Design the screw of a 12 V trailer jack. Heights are from the plane where it pushes up on its thrust collar.

- The collar has an 18.2 mm socket, 13 mm deep, under a 15.2 mm bore. An 8 mm pin crosses it at -6.5.
- Above it are a bearing of 15 mm bore and a drive cup of 15.6 mm bore that ends at +43.5. An 8 mm drive pin crosses at +32.3.
- A 38 mm nut travels with its lower face from -71 to -528. Disc springs of 20.4 mm bore ride between nut and collar.
- A lower stop begins at -533: washer, springs and collar, of 15.2 mm bore or more, with an 8 mm pin at -551.2.
- 15.6 kN in compression, 38 N m, and 14 kN of pull on the lower pin.
- It must hold its load without a brake. Greased. 30,000 a year.

With the nut at the bottom, 490 mm of screw stands free as a column. A Tr 20 x 4 thread has a 15.5 mm core and buckles at 24.4 kN with pinned ends; Tr 18 x 4 would give 14.1 kN, which is too little. The 4 mm lead makes an angle of 4.05 degrees, less than greased friction, so the load stays up at rest; vibration is still to be tested.

I roll the thread on 18 mm C45 bar, its pitch diameter, and turn only the ends. The thread is 519 mm long and runs to 1 mm below the collar, so it centres the springs all the way. Above it the plain 18 mm bar enters the collar's socket, and its shoulder carries the load.

Both ends are 14.98 mm, to fit the bearing. In tension, the lower tail is the tightest section: its pin hole leaves 62 mm², so the stop pulls it to 14,000 / 62 = 226 MPa. Three 8 mm cross holes take the pins.

CAD program (CadQuery, mm):

```python
"""Lead screw. z = 0 at the thread's lower end. The thread runs up to the collar, and centres the discs all the way; the shoulder carries the load."""

import cadquery as cq

STROKE = 457
INNER_Z = 138
INNER_L = 611
OUTER_Z = 186
OUTER_L = 622
BEARING_BORE = 15  # bore of the shaft washer
BEARING_H = 12  # height
SCREW_D = 20
SHANK_D = 18
TAIL_L, JOURNAL_L, END_D = 29, 42, BEARING_BORE - 0.02  # the screw's two ends
HOLDER_L = 42
HOLDER_FLANGE = 4
CROSS_PIN_D = 8
SMALL_DISC, SMALL_NESTED = (31.5, 16.3, 1.75, 2.45), 4  # 15.5 kN at three quarters of their travel
SMALL_STACK = SMALL_DISC[3] + (SMALL_NESTED - 1) * SMALL_DISC[2]
WASHER = (32, 15.5, 2.5)
COLLAR_H = 16
COLLAR_SOCKET = (SHANK_D + 0.2, 13)
STOP_PIN_DOWN = WASHER[2] + SMALL_STACK + COLLAR_H / 2
END_FLOAT = 0.8  # of the screw, between its thrust bearing and the washer that it hangs on
SEAT_H = 25
SEAT_LIP = 4
POCKET_H = 15
SEAT_TOP_Z = OUTER_Z + OUTER_L + SEAT_LIP
SEAT_Z = SEAT_TOP_Z - SEAT_H
COLLAR_Z = SEAT_Z + POCKET_H - BEARING_H - COLLAR_H
HOLDER_Z = INNER_Z + INNER_L + HOLDER_FLANGE - HOLDER_L
SCREW_Z = HOLDER_Z - STROKE  # lower end of the thread
DRIVE_PIN_Z = SEAT_TOP_Z + WASHER[2] + END_FLOAT + CROSS_PIN_D / 2

THREAD_L, SHOULDER = COLLAR_Z - 1 - SCREW_Z, COLLAR_Z + COLLAR_SOCKET[1] - SCREW_Z
SCREW_PINS = [-STOP_PIN_DOWN, SHOULDER - COLLAR_SOCKET[1] / 2, DRIVE_PIN_Z - SCREW_Z]

core = (
    cq.Workplane("XY", origin=(0, 0, -TAIL_L))
    .circle(END_D / 2)
    .extrude(TAIL_L + SHOULDER + JOURNAL_L)
    .edges("%CIRCLE")
    .chamfer(1)
)
thread = cq.Workplane("XY").circle(SCREW_D / 2).extrude(THREAD_L).faces("<Z").edges().chamfer(2)
shank = cq.Workplane("XY", origin=(0, 0, THREAD_L)).circle(SHANK_D / 2).extrude(SHOULDER - THREAD_L)
pin_holes = (
    cq.Workplane("YZ")
    .pushPoints([(0, z) for z in SCREW_PINS])
    .circle(CROSS_PIN_D / 2)
    .extrude(50, both=True)
)

result = core.union(thread).union(shank).cut(pin_holes)
```
